Two crossed blades of kitchen shears must open 35° by themselves, pushing the hand, 100 mm from the pivot, with at most 10 N when shut and still about 2 N when open. The room is a closed ring round the pivot, 12.6 to 18.6 mm in diameter and 5.7 mm high, half in each blade, with a 3 mm wide slot in each half that leaves the ring nearly at a tangent, its outer wall 8.8 mm from the pivot, and ends 9 mm along; the two slots lie on opposite sides of the pivot and point the same way when shut. Seen from the front, the front blade turns clockwise as it closes; 50,000 a year, in a place that gets wet.

At most 10 N at 100 mm means less than 1000 N mm shut, and about 200 N mm must remain after 35°. A torsion coil does both if it is wound up 50° when shut. Round wire stiff enough would be 2 mm thick and stack too high, so I use flat 301 spring wire, 2 mm radially and 1.2 mm axially. Its 3.5 turns at 1.22 mm pitch stand 5.5 mm high in the 5.7 mm room.

The rate is 190,000 × 0.8/171 = 890 N mm per radian: about 770 N mm shut and 230 N mm open. Shut, the wire sees 770/0.8 = 960 MPa, before the coil's curvature is counted.

The coil is left-handed, so closing winds it tighter and away from the ring's outer wall. The half turn puts the two 7.5 mm legs on opposite sides, so their forces cancel and the coil stays centred.

CAD program (FreeCAD, mm):

```python
"""Spring, drawn as it sits in the shut shears, wound up 50°. Make it relaxed: 3.36 turns of 8.12 mm mean radius, with the upper leg 50° further anticlockwise, seen from above.
Left-handed, so that closing winds it tighter. The legs lie opposite each other, so their forces leave the coil centred."""

import FreeCAD as App
import Part
from FreeCAD import Vector

WIRE_W, WIRE_T, COIL_R, COIL_PITCH, COIL_TURNS = 2, 1.2, 7.8, 1.22, 3.5  # flat wire, wound on edge
LEG_L = 7.5

height = COIL_PITCH * COIL_TURNS
helix = Part.makeHelix(COIL_PITCH, height, COIL_R, 0, True)
helix.translate(Vector(0, 0, -height / 2))

x1, x2 = COIL_R - WIRE_W / 2, COIL_R + WIRE_W / 2
z1, z2 = -height / 2 - WIRE_T / 2, -height / 2 + WIRE_T / 2
profile = Part.makePolygon([
    Vector(x1, 0, z1),
    Vector(x2, 0, z1),
    Vector(x2, 0, z2),
    Vector(x1, 0, z2),
    Vector(x1, 0, z1),
])
spring = Part.Wire(helix.Edges).makePipeShell([profile], True, True)

ends = [face for face in spring.Faces if isinstance(face.Surface, Part.Plane)]
legs = [end.extrude(Vector(0, LEG_L, 0)) for end in ends]
spring = spring.fuse(legs).removeSplitter()

result = spring
Part.show(result)
```
